- Rear cover of a robot's head, taken off backward to reach the computer inside.
- All sizes in mm from the tilt pivot on the head's centre line.
- Front cover: ends on the plane through the pivot, 279 wide, 144 up, 141 down. A lip 1.3 thick, 1.5 under its skin, reaches 2.5 further back.
- Head frame: M4 nuts 62 either side, 14 up and 14 down, on faces 72 behind.
- Top panel (ellipse, half axes 72 across, 68 fore and aft) and two ear rings (92 across, on the pivot's line) are bonded to the front cover only. Their flanges run on under this cover and need support there.
- Neck arms from below: 66 wide overall, reaching 21 behind. The head tips back 32° and must stop soon after.
- Below is a fixed round rim, radius 122, 109 down; the head must swing clear of it.
- About 14 W of heat, no fan. 3,000 a year.

Coming off backward rules the whole shape: every feature draws along that line, for the technician and for the mould alike. The technician pulls straight only for the first 14 mm, which frees lip and ribs. The cover's lower edges hang inside the rim and would meet it after some 20 mm, so from there it goes back and up, over the rim. It is ABS, 2.8 mm thick, injection moulded and painted.

Four wells lead the screws to the frame's nuts. A rebate round the front edge, which leaves 1.3 mm of skin, takes the front cover's lip.

The top panel and ears can't be bonded here, or the cover would never come off. Instead six thin ribs, two for the panel and two for each ear, slide under the flanges with 0.2 mm of play. Their noses are sloped to find the way in.

The back is rounded and reaches 148 mm behind the pivot, drawing in toward the bottom to swing over the rim. The neck slot ends 97 mm behind the pivot, where it meets the neck's arms at about 34° and stops the head. Five slots of 70 × 3 mm above the pivot's height let the warm air out.

CAD program (build123d, mm):

```python
"""Nape shell."""

import math
from functools import cache
from build123d import *

WALL = 2.8
CLEAR = {2.9: 3.4, 3: 3.4, 3.5: 4, 4: 4.5, 4.2: 4.7, 6: 6.4}
VENT = (70, 3)
HEAD_BACK = 148
FACE = [(0, 135), (42, 133), (80, 126), (108, 115), (123, 105), (127.5, 92), (127.5, 52), (127, -8), (126, -52), (119, -71), (98, -80), (54, -87), (0, -89)]
SKULL = [(0, 144), (43, 142), (82, 134), (112, 121), (127, 108), (135, 90), (139, 54), (139.5, -8), (137, -56), (126, -88), (100, -113), (55, -134), (0, -141)]
CROWN = (72, 68)
EAR_R = 46
EAR_X = 140.3
EAR_FLANGE = 3
THROAT = (48, 37, 97)  # slot for the yoke: half width, to the front, to the rear; its ends stop on the yoke's arms 2 degrees past each end of the tilt
REST, REST_PLAY = (1.4, 5, 45, 4.5, 1), 0.2  # the nape's ribs that carry the flanges of crown and ears: thickness, depth, length, nose, room behind the flange
CROWN_REST, EAR_RESTS = (30, 66.2, 133.1), (12, -12)  # where they stand: on the rear edge of the crown's flange, and as angles from the back of an ear
ARM_SCREW_X = 62
ARM_REAR_Z = 14
ARM_BACK = 72
X, Y, Z = Vector(1, 0, 0), Vector(0, 1, 0), Vector(0, 0, 1)
CUT = Mode.SUBTRACT


def sin(angle):
    return math.sin(math.radians(angle))


def cos(angle):
    return math.cos(math.radians(angle))


def peg(at, way, length, d, draft=0):
    """A round post or hole, d across at its start, that widens by the draft."""
    plane = Plane(Vector(at), z_dir=way)
    return Solid.make_cone(d / 2, d / 2 + length * math.tan(math.radians(draft)), length, plane) if draft else Solid.make_cylinder(d / 2, length, plane)


def block(x0, x1, y0, y1, z0, z1):
    return Solid.make_box(x1 - x0, y1 - y0, z1 - z0, Plane((x0, y0, z0)))


def spline(points, closed=False):
    return Edge.make_spline(points, periodic=closed, parameters=list(range(len(points) + closed)))


def ring(points):
    return Wire([spline(points, True)])


def path(*items):
    """A closed outline: points are joined by lines, and a list of points is a curve."""
    runs = [[Vector(p) for p in item] if isinstance(item, list) else [Vector(item)] for item in items]
    lines = [Edge.make_line(a[-1], b[0]) for a, b in zip(runs, runs[1:] + runs[:1])]
    return Wire(lines + [spline(run) for run in runs if len(run) > 1])


def rounded(points, r):
    face = Face(Wire.make_polygon(points))
    return face.fillet_2d(r, face.vertices())


def stadium(w, h, at=(0, 0)):
    x, y, a, r = *at, (w - h) / 2, h / 2
    return Face(Wire([Edge.make_line((x - a, y - r), (x + a, y - r)), Edge.make_three_point_arc((x + a, y - r), (x + a + r, y), (x + a, y + r)),
                      Edge.make_line((x + a, y + r), (x - a, y + r)), Edge.make_three_point_arc((x - a, y + r), (x - a - r, y), (x - a, y - r))]))


def across(face, y0, y1, other=None):
    """An outline in (x, z) drawn along y, or blended into another one."""
    start = Plane.XZ.offset(-y0) * face
    return Solid.make_loft([start.outer_wire(), (Plane.XZ.offset(-y1) * other).outer_wire()], True) if other else Solid.extrude(start, Y * (y1 - y0))


def well(at, way, length, share):
    """A screw well whose seat lies at that point: its outside (share 0), or its hollow (share 1)."""
    return peg(Vector(at) + way * WALL * share, way, length, 14.4 - 4.4 * share, 1)


def smooth(table, x):
    """The row at x of a table, on curves that pass through its rows."""
    k = max(0, min(len(table) - 2, sum(row[0] <= x for row in table) - 1))
    a, b, before, after = table[k], table[k + 1], table[max(k - 1, 0)], table[min(k + 2, len(table) - 1)]
    h = b[0] - a[0]
    t = (x - a[0]) / h

    def slope(p, q, r, i):
        u, v = q[0] - p[0], r[0] - q[0]
        return ((q[i] - p[i]) / u * v + (r[i] - q[i]) / v * u) / (u + v) if u and v else (r[i] - p[i]) / (u + v)

    return [(1 + 2 * t) * (1 - t) ** 2 * a[i] + t * (1 - t) ** 2 * h * slope(before, a, b, i) + t * t * (3 - 2 * t) * b[i] + t * t * (t - 1) * h * slope(a, b, after, i)
            for i in range(1, len(a))]


def oval(turn, n):
    """A point of the unit oval of fullness n: 2 is a circle."""
    k = (abs(sin(turn)) ** n + abs(cos(turn)) ** n) ** (-1 / n)
    return k * sin(turn), k * cos(turn)


def under(point, u, v, depth):
    """The point at that depth under the skin point(u, v)."""
    inward = (point(u + 0.01, v) - point(u - 0.01, v)).cross(point(u, v + 0.01) - point(u, v - 0.01)).normalized()
    return point(u, v) + inward * depth


def head_line(rows, v):
    """A point of a head outline; v runs from 0 (top) over the right side to 12 (bottom) and on to 24."""
    both = [(-x, z) for x, z in rows[3:0:-1]] + rows + [(-x, z) for x, z in rows[-2:-5:-1]]
    x, z = smooth([(k - 3, *p) for k, p in enumerate(both)], abs((v + 12) % 24 - 12))
    return Vector(x if v % 24 <= 12 else -x, 0, z)


@cache
def head_lines(v):
    return head_line(FACE, v), head_line(SKULL, v)


def nape_point(turn, v):
    back, size = oval(turn, 2.65 + 0.55 * cos(v * 15))
    return head_lines(v)[1] * (size * (1 - 0.025 * back)) + Y * HEAD_BACK * back


ROUND_HEAD = [v / 2 for v in range(24, 72)]


@cache
def nape_body(depth=0):
    """The head behind the ears."""
    rings = [[under(nape_point, turn, v, depth) for v in ROUND_HEAD] for turn in (*range(-3, 85, 6), 87)]
    for k in (0, -1):
        y = sum(p.Y for p in rings[k]) / len(rings[k])
        rings[k] = [Vector(p.X, y, p.Z) for p in rings[k]]
    return Solid.make_loft([ring(points) for points in rings])


def crown_prism(grow, z0=100, z1=170):
    return Solid.extrude(Face(Wire.make_ellipse(CROWN[0] + grow, CROWN[1] + grow, Plane.XY.offset(z0))), Z * (z1 - z0))


def head_openings(grow=0):
    """Crown, ears and the slot for the yoke."""
    half, front, rear = THROAT
    slot = rounded([(-half + 1 - grow, -front - grow), (half - 1 + grow, -front - grow), (half + 1 + grow, 0), (half - 1 + grow, rear + grow),
                    (-half + 1 - grow, rear + grow), (-half - 1 - grow, 0)], 8)
    return [crown_prism(grow), Solid.extrude(Plane.XY.offset(-70) * slot, Z * -110), *(peg(X * 110 * side, X * side, 70, 2 * (EAR_R + grow)) for side in (1, -1))]


NAPE_SPOTS = [(x, ARM_BACK, z) for x in (-ARM_SCREW_X, ARM_SCREW_X) for z in (-ARM_REAR_Z, ARM_REAR_Z)]


def rest():
    """A drafted rib along y, whose nose slides under a flange with a lead-in; the flange's rear edge lies at the origin."""
    t, depth, long, nose, room = REST
    seat = (room, -REST_PLAY)
    side = Face(path((-nose, -depth), (long, -depth - 1), (long, depth), (room, depth), seat, (-nose / 3, -REST_PLAY - 0.05), (-nose, -nose / 3)))
    side = side.fillet_2d(0.7, [side.vertices().sort_by_distance(seat)[0]])
    plan = Face(path((-t / 2, -nose), (t / 2, -nose), (t / 2 + 0.5, long), (-t / 2 - 0.5, long)))
    return Solid.extrude(Plane.YZ.offset(-t) * side, X * 2 * t) & Solid.extrude(Plane.XY.offset(-2 * depth) * plan, Z * 4 * depth)


EAR_FOOT = EAR_X - 11.3

(x, y, z), r = CROWN_REST, EAR_R + EAR_FLANGE
rests = [Pos(side * x, y, z) for side in (1, -1)] + [Pos(side * EAR_FOOT, r * cos(a), r * sin(a)) * Rot(0, 90 * side, 0) for side in (1, -1) for a in EAR_RESTS]
with BuildPart() as shell:
    add(nape_body() & block(-150, 150, 0.1, 200, -150, 150))
    add(nape_body(1.3) & block(-150, 150, -1, 2.8, -150, 150), mode=CUT)
    add(nape_body(WALL), mode=CUT)
    add([well(p, Y, 90, 0) & nape_body(WALL / 2) for p in NAPE_SPOTS])
    add([well(p, Y, 90, 1) for p in NAPE_SPOTS] + head_openings(), mode=CUT)
    add([place * rest() & nape_body(WALL / 2) for place in rests])
    add([peg(p, Y, 4, CLEAR[4]) for p in NAPE_SPOTS] + [across(stadium(*VENT, (0, z)), 120, 160) for z in range(20, 53, 8)], mode=CUT)

result = shell.part
```
